This upright pin joins a towing vehicle to its drawbar. A collar on two bearings swings round it, and cables pass up through it. Heights are from the top of the steel flange it stands on.

- Flange: 10 mm thick, 40 mm centre hole, eight 11 mm holes on a 78 mm circle, screwed from below.
- Shaft seal: 60 mm bore, running between 16 and 26 mm.
- Two taper roller bearings, 50 mm bore, with spacer: 26 to 88 mm.
- Above them a self-locking nut, M50 x 1.5, 14 mm long.
- A cap rests on the pin at 108 mm: 46.2 mm recess, four M5 screws on a 35 mm circle.
- Cables: one of 8 mm, three of 5 and three of 4.
- Load: 3 kN horizontally at 57 mm, plus 1.5 kNm of bending.
- Outdoors; 30 a year.

Bending decides the material. Where the 50 mm seat begins, the moment is 1.5 + 3 × 0.031 = 1.59 kNm. With a 24 mm bore the section modulus is 11,600 mm³, so the stress is 137 MPa. 42CrMo4, quenched and tempered, yields at about 650, which leaves room for the sharp shoulder and for shocks.

The bore follows from the cables. Six round the 8 mm one need at least an 18 mm circle; 24 leaves 3 mm all round.

The foot is 100 mm across and 16 thick, enough for 15 mm of M10 thread from below. At 1.67 kNm the most loaded of the eight screws sees 4 × 1,670/(8 × 0.078) N = 10.7 kN. A 39.75 mm spigot centres the foot.

Above it the pin steps down from 60 to 50 to 46 mm, so that seal, bearings and nut all go on from the top. Seats, thread and bore are turned in one chucking to run true.

The model, in CadQuery:

```python
"""Kingpin."""

import cadquery as cq

TOP = 705
POST_FLANGE_T = 10
KINGPIN_FOOT, KINGPIN_FOOT_T, KINGPIN_PCD, KINGPIN_PILOT, KINGPIN_BORE, KINGPIN_TIP, KINGPIN_TIP_PCD = 100, 16, 78, 40, 24, 46, 35
YAW_BEARING_BORE, YAW_BEARING_WIDTH = 50, 21.75  # ISO 355, 30210
YAW_RIB, YAW_SEAL = (80, 18.5), (60, 90, 7)
COLLAR_Z = 733
COLLAR_LIP = 8
YAW_STACK = COLLAR_LIP + 2 * YAW_BEARING_WIDTH + YAW_RIB[1]
POST_CAP_Z = 812
POST_CAP_RECESS = 9

KINGPIN_Z = TOP + POST_FLANGE_T
KINGPIN_LAND, KINGPIN_NUT = COLLAR_Z + COLLAR_LIP - KINGPIN_Z, COLLAR_Z + YAW_STACK - KINGPIN_Z
KINGPIN_TOP, KINGPIN_THREAD, KINGPIN_TAP = POST_CAP_Z + POST_CAP_RECESS + 2 - KINGPIN_Z, 15, 12

seat = YAW_BEARING_BORE
edge = 0.5  # chamfer on the outer edges
bore_r, pilot_r, foot_r = KINGPIN_BORE / 2, (KINGPIN_PILOT - 0.25) / 2, KINGPIN_FOOT / 2
land_r, seat_r, groove_r, tip_r = YAW_SEAL[0] / 2, seat / 2, (seat - 2.3) / 2, KINGPIN_TIP / 2

# The half section, x outward and y along the pin
section = [
    (bore_r + edge, -8),
    (pilot_r - edge, -8),
    (pilot_r, -8 + edge),
    (pilot_r, 0),
    (foot_r - edge, 0),
    (foot_r, edge),
    (foot_r, KINGPIN_FOOT_T - edge),
    (foot_r - edge, KINGPIN_FOOT_T),
    (land_r, KINGPIN_FOOT_T),
    (land_r, KINGPIN_LAND - edge),
    (land_r - edge, KINGPIN_LAND),
    (seat_r, KINGPIN_LAND),
    (seat_r, KINGPIN_NUT - 3.15),
    (groove_r, KINGPIN_NUT - 3.15),
    (groove_r, KINGPIN_NUT),
    (seat_r, KINGPIN_NUT),
    (seat_r, KINGPIN_NUT + KINGPIN_THREAD),
    (tip_r, KINGPIN_NUT + KINGPIN_THREAD),
    (tip_r, KINGPIN_TOP - edge),
    (tip_r - edge, KINGPIN_TOP),
    (bore_r + edge, KINGPIN_TOP),
    (bore_r, KINGPIN_TOP - edge),
    (bore_r, -8 + edge),
]

kingpin = (
    cq.Workplane("XZ")
    .polyline(section)
    .close()
    .revolve(360, (0, 0), (0, 1))
    # bolt holes through the foot
    .copyWorkplane(cq.Workplane("XY", origin=(0, 0, KINGPIN_FOOT_T)))
    .polarArray(KINGPIN_PCD / 2, 22.5, 360, 8)
    .hole(10)
    # tapped holes in the tip
    .copyWorkplane(cq.Workplane("XY", origin=(0, 0, KINGPIN_TOP)))
    .polarArray(KINGPIN_TIP_PCD / 2, 45, 360, 4)
    .hole(5, KINGPIN_TAP)
)

result = kingpin
```
